A sheet cutter's bed has a bottom side member that also serves as the fume duct. This is its front half on the right. Lengths run from the front end, heights from the underside.

- Length 3570 mm. The rear half carries on from its far end, as bed and as duct. A welded plate shuts the front end.
- Posts 203 mm wide and 152 mm long stand on it at 1055, 1675, 2295, 2915 and 3535.
- Feet stand under it at 435, 1675 and 2915. It carries 6.3 kN per metre.
- Lids of 136 x 316 mm, centred at 1365, 2605 and 3225, open and shut intakes in its top. One opens at a time and passes 2000 m³/h. Air speed stays below 35 m/s.
- Side panels fix to the outer face with M5 screws, 26 mm up, the first at 297.5 and then every 595 mm.
- Room: 160 mm high.
- Hot dust inside, sparks nearby. 40 a year.

The piece has to be a beam and a pipe at once, so it is a closed box tube in S235, sawn to length: 203.2 x 152.4 mm with a 12.7 mm wall. The width matches the posts.

The bore of 177.8 x 127 mm carries 0.556 m³/s at about 25 m/s. Each intake is ten 50 mm holes in two rows of five, which gives 28 m/s. The group measures 110 x 290 mm, so the lid laps it by 13 mm all round. Many round holes leave 10 mm bridges in the top wall, which tie the 47 mm strips on either side together; one large opening would leave the strips alone.

Between feet 1240 mm apart the load bends the tube to about 5 MPa at the intakes, so the duct sets the size and strength does not. The wall is thick enough to take the six M5 threads directly.

The intakes are core-drilled while the tube is loose. The threads are cut after welding, so they line up along the finished bed.

The model, in OpenSCAD:

```openscad
// Front right chord, about the tube's middle: y = 0 lies 1785 behind the front end, z = 0 lies 76.2 over the underside.
//
// side and half are 1 for right and rear.

$fn = 96;
eps = 0.1;

UP = [0, 0, 0];
DOWN = [180, 0, 0];
BED_MID = 3595;
CHORD_L = 3570;  // each side member is two lengths butted at mid-bed
CHORD_W = 203.2;
CHORD_WALL = 12.7;
LOW_Z = 205;
LOW_H = 152.4;
BAY = 620;
STATION = [for (k = [0:10]) 460 + BAY * k];
DAMPER_Y = [for (k = [1, 3, 4, 6, 8]) STATION[k] + BAY / 2];
INTAKE_D = 50;
INTAKES = [for (x = [-30, 30]) for (k = [-2:2]) [x, 60 * k]];
PANEL_L = 2 * CHORD_L / 3;
BOLT_PITCH = PANEL_L / 4;
LIP_BOLT_Z = 231;
CHORD_BOLTS = [for (k = [0:5]) BOLT_PITCH * (k - 2.5)];
EARTH = [60, 3630];

side = 1;
half = -1;

middle = BED_MID + half * CHORD_L / 2;

// Holes from the points, along +z turned by direction.
module drill(points, direction, d, depth) {
    for (p = points)
        translate(p)
            rotate(direction)
                translate([0, 0, -eps])
                    cylinder(d = d, h = depth + 2 * eps);
}

module rounded_rectangle(w, h, r) {
    offset(r = r)
        square([w - 2 * r, h - 2 * r], center = true);
}

module box_section(w, h, wall) {
    difference() {
        rounded_rectangle(w, h, 1.5 * wall);
        rounded_rectangle(w - 2 * wall, h - 2 * wall, 0.5 * wall);
    }
}

module chord() {
    difference() {
        rotate([90, 0, 0])
            linear_extrude(height = CHORD_L, center = true)
                box_section(CHORD_W, LOW_H, CHORD_WALL);

        drill([for (y = CHORD_BOLTS) [side * CHORD_W / 2, y, LIP_BOLT_Z - LOW_Z - LOW_H / 2]],
              [0, -90 * side, 0], 5, CHORD_WALL);

        drill([for (at = DAMPER_Y) if (abs(at - middle) < CHORD_L / 2)
                  for (p = INTAKES) [p[0], at + p[1] - middle, LOW_H / 2]],
              DOWN, INTAKE_D, CHORD_WALL);

        if (side == 1 && half == 1)
            drill([[EARTH[0], EARTH[1] - middle, -LOW_H / 2]], UP, 6, CHORD_WALL);  // earth point, masked from the paint
    }
}

chord();
```
